- Large half of the first compound gear in a servo: the motor pinion drives it, and it turns a smaller steel pinion on the same axis.
- Datum: lower face of the wheel, gear axis.
- Driving pinion: brass, 9 teeth, module 0.3, 20°, shift +0.4, at 9.0 centres. Tooth force 8.5 N at stall, up to 2,930 rpm.
- Steel pinion: 11 teeth, module 0.3, shift +0.4. Its lower 1.0 is turned down to Ø3.6 across the teeth, and it enters from above. It must never slip or come loose.
- Another gear passes 1.35 above the datum. A fixed post stands 8.0 from the axis.
- Total play in the mesh: about 0.05.
- We need 100,000 a year. It runs in grease.

With 9 teeth at 9.0 centres the wheel gets 51 teeth of module 0.3. Shifted inward by 0.4 to match the pinion, its tip is Ø15.66 and passes the post with 0.17.

The load is small: 8.5 N over a 1.0 face and module 0.3 is 28 MPa before the form factor. Aluminium 7075-T6 carries that without hardening, at about a third of the weight of steel. It is turned from bar, broached and hobbed.

The face is 1.0 thick, as long as the pinion's seat, and leaves 0.35 under the gear above.

The hole has the pinion's own 11-tooth shape, so teeth carry the torque and not friction. It is 0.02 tight on the lands and 0.015 free on each flank, which centres the pinion without wedging its teeth. A countersink to Ø3.9 on the upper face guides it in. The wheel's teeth are thinned by 0.035; the pinion gives the rest of the play.

The part in CadQuery (millimetres):

```python
"""First wheel."""

"""The toothed hole is countersunk to mouth_d at the end from which its pinion or shaft enters, "+Z"."""

import math
import cadquery as cq

pressure_angle, shift = 20, 0.4
backlash, fast_backlash = 0.015, 0.035  # off one gear's teeth; the three compound wheels take more, which the output hardly feels
topped = 0.9  # a hardened pinion's addendum in modules: its tips are wide enough to keep a soft core


class Gear:
    def __init__(self, module, teeth, shift, backlash=backlash, addendum=1):
        self.module = module
        self.teeth = teeth
        self.shift = shift
        self.backlash = backlash
        self.addendum = addendum


first_wheel = Gear(0.3, 51, -shift, fast_backlash)
first_pinion = Gear(0.3, 11, shift, addendum=topped)


def tip_d(gear):
    return gear.module * (gear.teeth + 2 * gear.addendum + 2 * gear.shift)


def root_d(gear):
    return gear.module * (gear.teeth - 2.5 + 2 * gear.shift)


seat_press, seat_flank_play, gear_chamfer = 0.02, 0.015, 0.1  # the seat is tight on its lands and free on its flanks
sink_angle, sink_over = 120, 0.3  # the countersink of a wheel's hole, and how much wider it is than the seat
first_seat_d = 3.6
first_face = 1


def polar(r, angle):
    return r * math.cos(angle), r * math.sin(angle)


def half_tooth(gear, r):
    """Half the angle that an involute tooth spans at radius r."""
    a = math.radians(pressure_angle)
    b = math.acos(min(gear.module * gear.teeth / 2 * math.cos(a) / r, 1))
    at_pitch = (math.pi / 2 + 2 * gear.shift * math.tan(a) - gear.backlash / gear.module) / gear.teeth
    return at_pitch + (math.tan(a) - a) - (math.tan(b) - b)


def flank_radii(gear, outer, count):
    """Radii along a flank, from the root fillet outward."""
    foot = root_d(gear) / 2 + 0.22 * gear.module
    return [foot + (outer - foot) * k / (count - 1) for k in range(count)]


def tooth_gaps(gear, height):
    """All the gaps of a gear; a tooth stands on +x."""
    pitch, radii = 2 * math.pi / gear.teeth, flank_radii(gear, tip_d(gear) / 2 + 0.02, 7)
    near = [polar(r, half_tooth(gear, r)) for r in radii]
    far = [polar(r, pitch - half_tooth(gear, r)) for r in radii]
    gap = (
        cq.Workplane("XY")
        .moveTo(*near[0])
        .spline(near[1:], includeCurrent=True)
        .lineTo(*polar(radii[-1] + gear.module, pitch / 2))
        .lineTo(*far[-1])
        .spline(far[-2::-1], includeCurrent=True)
        .threePointArc(polar(root_d(gear) / 2, pitch / 2), near[0])
        .close()
        .extrude(height)
        .val()
    )
    return cq.Workplane("XY").polarArray(0, 0, 360, gear.teeth).eachpoint(lambda loc: gap.moved(loc))


def seat_outline(pinion, seat_d):
    """The toothed hole that grips a pinion's seat."""
    pitch = 2 * math.pi / pinion.teeth
    flank = [(r, half_tooth(pinion, r) + seat_flank_play / r) for r in flank_radii(pinion, (seat_d - seat_press) / 2, 3)]
    tooth = [(r, -a) for r, a in flank] + [(flank[-1][0], 0)] + flank[::-1] + [(root_d(pinion) / 2 + 2 * seat_flank_play, pitch / 2)]
    return [polar(r, k * pitch + a) for k in range(pinion.teeth) for r, a in tooth]


def sink_depth(mouth_d, d, angle=sink_angle):
    """How far a countersink runs in before it has narrowed to the diameter d."""
    return (mouth_d - d) / 2 / math.tan(math.radians(angle / 2))


hole = seat_outline(first_pinion, first_seat_d)
mouth_d = first_seat_d + sink_over

countersink = (
    cq.Workplane("XZ")
    .polyline([(0, first_face), (mouth_d / 2, first_face), (0, first_face - sink_depth(mouth_d, 0))])
    .close()
    .revolve(360, (0, 0, 0), (0, 1, 0))
)

result = (
    cq.Workplane("XY")
    .circle(tip_d(first_wheel) / 2)
    .extrude(first_face)
    .edges("%CIRCLE")
    .chamfer(gear_chamfer)
    .cut(countersink)
    .cut(tooth_gaps(first_wheel, first_face))
    .cut(cq.Workplane("XY").polyline(hole).close().extrude(first_face))
)
```
